In the hood of a moisture analyzer, this part stands between a 400 W lamp's reflector and the plastic. Datum: the pan's axis, y rearward.
- The reflector below is a box 124 wide, 118 long and 34 deep, with a 34 mm vapour hole in its roof. It hangs from this part at x ±54, y ±36; two lamp clips hang at x 0, y −40 and 51.
- The hood's screw bosses end 5 mm above the reflector's roof, at x ±48, y −47 and x ±42, y 52.
- It carries a thermal cut-out (M3 at x 42, y 64 and 88), a terminal block (M3 at x −36, y 85) and an earth screw (M3 at x 0, y 88).
- A window lies in front of the reflector; lamp ends and probe leave behind.
- Room: 139 wide, y −65 to 110.
- No hot spot on the plastic above 170 °C. Hung load about 0.2 kg.
- 3,000 a year.

Heat has to be spread before it reaches four plastic bosses, and the cut-out must feel the same temperature as they do. That asks for a good conductor in one piece: aluminium 5052 carries heat about nine times as well as stainless. I use 1 mm sheet, laser-cut and bent.

Of the 5 mm under the bosses, the sheet takes 1 and leaves a 4 mm air gap over the reflector. Two skirts keep the same gap at its sides and end level with its lower edge, which makes the part 134 mm wide. Front and rear stay open for the window, the lamp ends and the probe. The skirts are bent to 1.5 mm inside radius, which this alloy takes without cracking.

A flat tail, 124 wide, runs 38 mm behind the reflector and holds cut-out, terminal block and earth screw out of the lamp's light. Six 4.2 mm holes take pressed-in stand-offs; a 34 mm hole continues the vapour's way. I expect about 130 °C, to be measured.

The part in CadQuery (millimetres):

```python
"""Heat shield. A roof with two skirts and a tail; z 0 is the roof's underside, and the pan's axis stands at y 172."""

import cadquery as cq

CLEAR_D = 3.4
PAN_Y = 172
INSERT_SCREWS = [(-48, 125), (48, 125), (-42, 224), (42, 224)]
REFLECTOR = (124, 118, 34)
FLUE_D = 34
BACK_Y = PAN_Y + REFLECTOR[1] / 2
RING_R = 40
NECK_CLIP_Y = 51
SKIN_GAP, SKIN_T, SKIN_BEND, SKIN_TAIL, STANDOFF_D = 4, 1, 1.5, 38, 4.2
SKIN_HALF = REFLECTOR[0] / 2 + SKIN_GAP + SKIN_T
HANGERS = [(x, PAN_Y + y) for y in (-36, 36) for x in (-54, 54)]
CLIP_SPOTS = [(0, PAN_Y - RING_R), (0, PAN_Y + NECK_CLIP_Y)]
CUTOUT = (42, 248)
CUTOUT_EARS = 24
CUTOUT_SCREWS = [(CUTOUT[0], CUTOUT[1] + side * CUTOUT_EARS / 2) for side in (-1, 1)]
TERMINAL = (-36, 257)
HOOD_EARTH = (0, 260)

SKIRT = REFLECTOR[2] + SKIN_GAP + SKIN_T


def hood(half, height, bend):
    """A block as long as the reflector, standing on the skirts' lower edge, its top edges rounded."""
    return (
        cq.Workplane("XY", origin=(0, PAN_Y, SKIN_T - SKIRT))
        .box(2 * half, REFLECTOR[1], height, centered=(True, True, False))
        .edges("|Y and >Z")
        .fillet(bend)
    )


roof = hood(SKIN_HALF, SKIRT, SKIN_BEND + SKIN_T).cut(
    hood(SKIN_HALF - SKIN_T, SKIRT - SKIN_T, SKIN_BEND)
)

tail = (
    cq.Workplane("XY", origin=(0, BACK_Y, 0))
    .box(REFLECTOR[0], 2 * SKIN_TAIL, SKIN_T, centered=(True, True, False))
    .edges("|Z")
    .fillet(4)
)

result = (
    roof.union(tail)
    .faces(">Z")
    .workplane(origin=(0, 0, SKIN_T))
    .pushPoints([*INSERT_SCREWS, *CUTOUT_SCREWS, TERMINAL, HOOD_EARTH])
    .hole(CLEAR_D)
    .pushPoints(HANGERS + CLIP_SPOTS)
    .hole(STANDOFF_D)
    .pushPoints([(0, PAN_Y)])
    .hole(FLUE_D)
)
```
